- Arm in the lower tier of a scissor lift that raises totes. 1200 a year.
- Datum: the middle pivot; the others lie 230 mm either side, in line.
- Each pivot: a 12 mm spigot from the inner side, its 15 mm shoulder against the arm. On the outer face, a 20 mm cap is kept from turning by an M3 screw 12 mm from the pivot. These screws lie at −218, −12 and +218.
- The next arm lies 1.3 mm inboard.
- Room: 17 mm from the inner face outward, including the 4.8 mm cap. Folded to 10°, a parallel arm runs 79 mm above, axis to axis.
- Worst case, a jammed deck at 40°. With the lift's motor at its rated 10 A: 377 N·m of bending at the middle pivot, falling evenly to nothing at the ends, with 3.1 kN of compression along the arm. The motor's drive can give 20 A, which doubles both.
- It must not yield. Indoors, dry.

Bending about the middle pivot rules. I take 7.94 mm S355 plate, yield 355 MPa, laser-cut 29 mm deep with round ends.

A 12 mm hole through a plain 29 mm bar would leave a section modulus of 1034 mm³, and 377 N·m would make 365 MPa: it yields. A 36 mm round boss at the middle raises this to 1651 mm³ and 228 MPa. The weakest place is then beside the boss, at the M3 thread 12 mm out, with about 320 MPa from bending and 15 MPa from compression. That holds at 10 A, but with little in hand, and a jam test must also cover the sideways bending from the pins' offset.

At 20 A the same place would see about 670 MPa, nearly twice the yield, and the arm would stay bent. So I ask the designer of the lift's drive to hold its motor to 10 A whenever the arms stand above 15°, and size the arm for that limit. The drive has an input for a second current limit, which the low limit switch can work, as it lets go before 15°. Below that, 20 A makes at most 305 N·m and 6.7 kN, or about 290 MPa at the thread.

With its cap, the arm takes 12.7 of the 17 mm of room.

All three 12 mm holes are reamed in one jig, because unequal pivot distances would make the scissor bind. The M3 threads go right through. The edges are broken on the mill for handling, and nickel plating protects the arm.

The model, in build123d:

```python
"""Lower outer arm."""

import math
from build123d import *

ARM_T = 7.94
PITCH = {3: 0.5, 4: 0.7, 5: 0.8, 6: 1.0, 8: 1.25, 10: 1.5}
LEAD_IN, SMALL_LEAD_IN = 0.5, 0.3
HALF = 230
ARM_W = 29
BIG_SPIGOT = 12
LOCK_AT = 12
LUG_H, BAR_W, BAR_SCREWS = 25, 25, 13


def sin(degrees):
    return math.sin(math.radians(degrees))


def cos(degrees):
    return math.cos(math.radians(degrees))


def tan(degrees):
    return sin(degrees) / cos(degrees)


SIDES = (-1, 1)
UP = (0, 0, 1)


def facing(point, way, x_dir=None):
    """A place at point whose z looks that way."""
    way = Vector(way)
    return Plane(point, x_dir or ((1, 0, 0) if abs(way.X) < 1e-6 else Vector(UP).cross(way)), way).location


def outline(corners):
    """A face through corners (x, y) or (x, y, radius)."""
    face = Face(Wire.make_polygon([c[:2] for c in corners]))
    for x, y, radius in (c for c in corners if len(c) > 2):
        face = face.fillet_2d(radius, [face.vertices().sort_by_distance((x, y, 0))[0]])
    return face if face.normal_at().Z > 0 else -face


def mirrored(half, across_x=True):
    """Corners of a half outline, and those of its mirror image about the x or the y axis."""
    return half + [((c[0], -c[1]) if across_x else (-c[0], c[1])) + tuple(c[2:]) for c in reversed(half)]


def spun(corners):
    """A solid of revolution about z through corners (radius, z)."""
    return Solid.revolve(Plane.XZ * outline(corners), 360, Axis.Z)


def drill_point(d):
    return d / 2 / tan(59)


def drilled(d, depth, point=False):
    """Holes down from the current places; point: they end in the drill's cone."""
    add(spun([(0, 1), (d / 2, 1), (d / 2, -depth), (0, -depth - point * drill_point(d))]), mode=Mode.SUBTRACT)


def tapped(d, depth):
    """Blind threads; the core hole goes three pitches further."""
    drilled(d, depth)
    drilled(round(d - PITCH[d], 1), depth + 3 * PITCH[d], point=True)


def seat(d, t, lead=LEAD_IN):
    """Reamed or bored holes through a plate that lies about z = 0, led in from both faces."""
    r, z = d / 2, t / 2
    add(spun([(0, z), (r + lead, z), (r, z - lead), (r, lead - z), (r + lead, -z), (0, -z)]), mode=Mode.SUBTRACT)


LOCKS = (LOCK_AT - HALF, -LOCK_AT, HALF - LOCK_AT)
front = BIG_SPIGOT
middle = BIG_SPIGOT
rear = BIG_SPIGOT
boss = 36
locks = LOCKS
lug = False

with BuildPart() as arm:
    with BuildSketch():
        SlotCenterToCenter(2 * HALF, ARM_W)
        Circle(boss / 2)
        if lug:
            add(outline(mirrored([(BAR_W / 2 + LUG_H, 0), (BAR_W / 2, LUG_H)], across_x=False)))
    extrude(amount=ARM_T / 2, both=True)
    for x, d in ((-HALF, front), (0, middle), (HALF, rear)):
        with Locations((x, 0)):
            seat(d, ARM_T, SMALL_LEAD_IN if d == BIG_SPIGOT else LEAD_IN)
    for x in locks:
        with Locations((x, 0, ARM_T / 2)):
            drilled(3, ARM_T)
    if lug:
        with Locations(*[facing((s * BAR_SCREWS / 2, LUG_H, 0), (0, 1, 0)) for s in SIDES]):
            tapped(4, 7.5)

result = arm.part
```
